A prosthetic hand turns on a wrist plug that stays locked in the arm. This part closes the end of the hand's hub, keeps hub and plug together, and works the release. Datum: wrist axis and hub end face.

- Hub: 24 mm end face with three M2 threads on a 9.8 mm radius, 120° apart, one of them at 90°.
- Plug body: 25 mm bore; its shoulder lies 0.1 mm behind the datum face. In front is a recess of 35.4 mm diameter and 2.9 mm depth, and nothing may stand out of it.
- A 14 mm electrical socket ends flush with the hub face and must be kept in. Its 9 mm mouth stays open.
- Release pin: 2.6 mm thick, on a 16.1 mm radius at 105°, reaching 1.9 mm past the datum face. The part must touch it after 171° of turn either way, and push it 9° further in one direction.
- Pull along the axis: 100 N.
- 150 a year.

The part is a retaining washer and a striker in one, so I cut both from one flat sheet of 2 mm stainless 304 by laser. That leaves 0.9 mm of the recess free.

- The 28 mm disc overlaps the plug's 25 mm bore by 1.5 mm all round and carries the 100 N pull. It clears the release pin, whose inner edge is at 14.8 mm radius.
- The 12.6 mm hole leaves a ledge of 0.7 mm under the electrical socket and keeps its mouth clear.
- The tab points away from the pin, at 285°, and reaches a 17 mm radius. To touch 9° before the half turn on either side, it must be 2 x 16.1 x sin 9° - 2.6 = 2.4 mm wide.
- Three 4.5 mm countersinks sink the screw heads, so nothing stands out of the recess. About 0.85 mm of straight hole remains below each.

The model, in build123d:

```python
"""End plate. Its outer face, with the countersinks, is at z = 0; the face at z = 2 lies on the hub's end face."""

import math
from build123d import *

ADD = Mode.ADD
CUT = Mode.SUBTRACT
M2_CLEAR = 2.2
BALLS = 20
BALL_PHASE = 15
CLICK = 180 / BALLS
DOG_D = 2.6
DOG_R = 16.1
DOG_ANGLE = BALL_PHASE + 90
END_D, END_T, END_HOLE, END_TAB, END_SCREW_R, END_SCREW_ANGLE = 28, 2, 12.6, 17, 9.8, 90


def polar(radius, angle):
    return radius * math.cos(math.radians(angle)), radius * math.sin(math.radians(angle))


def turned(*points, mode=ADD):
    """A profile of (diameter, z) corners, revolved about z."""
    add(Solid.revolve(Face(Wire.make_polygon([(d / 2, 0, z) for d, z in points])), 360, Axis.Z), mode=mode)


END_SCREWS = [polar(END_SCREW_R, END_SCREW_ANGLE + 120 * k) for k in range(3)]
END_SINK = 4.5

with BuildPart() as plate:
    with BuildSketch():
        Circle(END_D / 2)
        with Locations(polar(-END_TAB / 2, DOG_ANGLE)):  # the tab meets the release pin 9° short of half a turn
            Rectangle(END_TAB, 2 * polar(DOG_R, CLICK)[1] - DOG_D, rotation=DOG_ANGLE)
        Circle(END_HOLE / 2, mode=CUT)
    extrude(amount=END_T)
    with Locations(*END_SCREWS):
        turned((0, 0), (END_SINK, 0), (M2_CLEAR, (END_SINK - M2_CLEAR) / 2), (M2_CLEAR, END_T), (0, END_T), mode=CUT)

result = plate.part
```
